- Half of the earthed band that holds a 12 kV insulator by its waist. Two identical halves close round it and are tightened with ordinary spanners.
- Datum: the insulator's axis and the middle of its bare metal waist, which is 38 mm across and 29 mm long.
- Two rubber-filled channels, each 8 mm wide, run along the waist on opposite sides, where the halves meet. The band must not bear on this rubber.
- A steel mounting strap, 40 mm wide and 5 mm thick, stands across the crown of one half at mid-width and is joined for good. Its foot is shaped to fit.
- Load: a 200 N shove across the insulator, 84 mm along from the band's middle: 16.8 Nm.
- It hangs on a pole in all weathers.
- Yearly need: 40,000.

One shape serves both halves, so a single tool makes all 40,000. Each is a strip of 3 mm mild steel, blanked and then wrapped round a mandrel to a 19 mm inside radius.

The strip is 28 mm wide, nearly all of the 29 mm of bare metal, because the shove tips the insulator in the band and width resists that. It also leaves 11.5 mm on each side of the 5 mm strap for the weld.

The sides leave the insulator 20° before the split. That keeps the band off 6.5 mm on either side of the split line, where the rubber channel takes only 4 mm.

Two flat ears take M6 bolts 60 mm apart. With the halves in place the ears are 3 mm apart, so the bolts pull on the insulator and not ear against ear. The bends have a 3 mm inside radius, one thickness, and end before the bolt heads begin.

The ears set the strip's thickness. The bolts sit at mid-width, 14 mm from the edge on which the insulator tips, so 16.8 Nm takes 1,200 N. A shove toward the half without the strap adds its own 200 N, which makes 700 N a bolt. Each bolt pulls 10.7 mm outside the place where the strip leaves the insulator: 7.5 Nm, or about 180 MPa in a section of 28 x 3 mm, and mild steel yields at 235 MPa. In a 2 mm strip with the bolts 58 mm apart it would be 380 MPa, and the ears would fold toward each other. The strap's designer is asked to cut its foot to the band's outside radius, 22 mm. The model below shows neither the strap nor the nuts. An M6 bolt tightened hard would still bend these ears shut, so the nuts are turned only until the gap starts to narrow. The ears begin to yield at about 900 N a bolt, which is too little to keep a plain nut from working loose in the wind, so the nuts must be self-locking.

The steel is zinc coated, the welded half after welding. The weld on the thin band has to be tested.

The part in build123d (millimetres):

```python
"""Band half."""

from math import cos, radians, sin, tan
from build123d import *

M6_HOLE = 6.6
TRUNK_D = 38
STRAP_T = 3  # at 2 mm the ears would yield
BAND_L, BAND_W, BAND_GAP, BAND_BOLTS = 78, 28, 3, 60


def bent(path, t, *radii):
    """Section of a strip along its middle line, with one inside radius or one for each bend."""
    middle = [r + t / 2 for r in radii]
    with BuildSketch() as section:
        with BuildLine():
            FilletPolyline(path, radius=middle if len(middle) > 1 else middle[0])
        trace(line_width=t)
    return section.sketch


def eared_strap(length, width, ear_z, lean):
    """A strip that passes under the trunk, leans outward and ends in two flat ears."""
    middle = (TRUNK_D + STRAP_T) / 2
    knee = middle / cos(radians(lean)) + ear_z * tan(radians(lean))
    path = [(-length / 2, ear_z), (-knee, ear_z), (0, -middle / sin(radians(lean))), (knee, ear_z), (length / 2, ear_z)]
    with BuildPart() as strap:
        with BuildSketch(Plane.YZ):
            add(bent(path, STRAP_T, STRAP_T, TRUNK_D / 2, STRAP_T))
        extrude(amount=width / 2, both=True)
        ends = strap.edges().filter_by(Axis.Z).group_by(Axis.Y)
        fillet(ends[0] + ends[-1], 3)
    return strap.part


with BuildPart() as band:
    add(eared_strap(BAND_L, BAND_W, -(BAND_GAP + STRAP_T) / 2, 20))
    with GridLocations(0, BAND_BOLTS, 1, 2):
        Hole(M6_HOLE / 2)

result = band.part
```
